Fresh oil is poured into a vacuum pump through a port in the top of its oil box. A plug has to close that port against oil mist and pressure, and come out by hand without a tool.

Measured from the port's axis and its flat top face:
- round pad, 36 mm across, facing up;
- G3/4 thread in a boss 9 mm deep;
- a recess at the mouth, 31 mm across and 1.35 mm deep, with an O-ring of 26.5 × 1.8 mm lying in it;
- the exhaust port's axis, 78 mm to one side.

Oil and mist reach about 80 °C, and the box may hold 0.5 bar gauge. The pump stands in rooms of 12 to 40 °C. Yearly need: 3,000.

A hand needs something to hold, so the head is a 34 mm square, 9.5 mm high, with sloping sides. Its corners give the fingers more leverage than a round head of the same width.

The plug is injection moulded in PA6-GF30, which withstands the oil, keeps about half its stiffness at 80 °C and forms the G3/4 thread in the mould. The pressure lifts it with 755 mm² × 0.05 MPa = 38 N, a small load for a thread of this size.

The head lands on the pad and squeezes the O-ring to 1.35 mm, a quarter of its cord. The head's corners are cored from below to save thick plastic, but only outside a disc of 31.2 mm. A flat face therefore lies over the whole 31 mm recess.

The stem is 9 mm long and uses the full depth of the boss. A core of about 21.5 mm runs up through it into the head and leaves a 2 mm roof.

The part in OpenSCAD (millimetres):

```openscad
// Filler plug.

$fn = 96;

G34 = 26.44;
PLUG_BOSS = 9;
PLUG_HEAD = 34;
PLUG_H = 9.5;
eps = 0.01;

// Points of an arc about c, from angle a to angle b
function arc(c, r, a, b, n = 16) =
    [for (i = [0:n]) let (t = a + (b - a) * i / n) c + r * [cos(t), sin(t)]];

// Square block with corners of radius r, each turned from a profile
module rounded_block(size, r, profile) {
    c = size / 2 - r;
    hull()
        for (x = [-c, c], y = [-c, c])
            translate([x, y, 0])
                rotate_extrude()
                    polygon(profile);
}

module plug_head() {
    r = 4.5;
    rim = 1.2;
    taper = 18;
    fillet = 1;
    zc = PLUG_H - fillet;
    xc = r - (zc - rim) * tan(taper) - fillet / cos(taper);
    rounded_block(PLUG_HEAD, r, concat(
        [[0, 0], [r, 0], [r, rim]],
        arc([xc, zc], fillet, taper, 90),
        [[0, PLUG_H]]
    ));
}

module corner_cores() {
    r = 3;
    h = PLUG_H - 3;
    r1 = 15.6;
    r2 = 15.8;
    below = 2 * eps;
    difference() {
        rounded_block(PLUG_HEAD - 3, r,
            [[0, -eps], [r, -eps], [r, 0], [r - h * tan(16), h], [0, h]]);
        translate([0, 0, -below])
            cylinder(h = PLUG_H + below, r1 = r1 - (r2 - r1) * below / PLUG_H, r2 = r2);
    }
}

module bore() {
    r1 = 10.9;
    r2 = 10.7;
    top = PLUG_H - 2;
    fillet = 1;
    slope = (r1 - r2) / (PLUG_BOSS + top);
    draft = atan(slope);
    xc = r2 + fillet * slope - fillet / cos(draft);
    rotate_extrude()
        polygon(concat(
            [[0, -PLUG_BOSS - eps], [r1, -PLUG_BOSS - eps], [r1, -PLUG_BOSS]],
            arc([xc, top - fillet], fillet, draft, 90),
            [[0, top]]
        ));
}

difference() {
    union() {
        difference() {
            plug_head();
            corner_cores();  // corners cored from below
        }
        translate([0, 0, -PLUG_BOSS])
            cylinder(h = PLUG_BOSS + eps, r = G34 / 2);  // G3/4
    }
    bore();
}
```
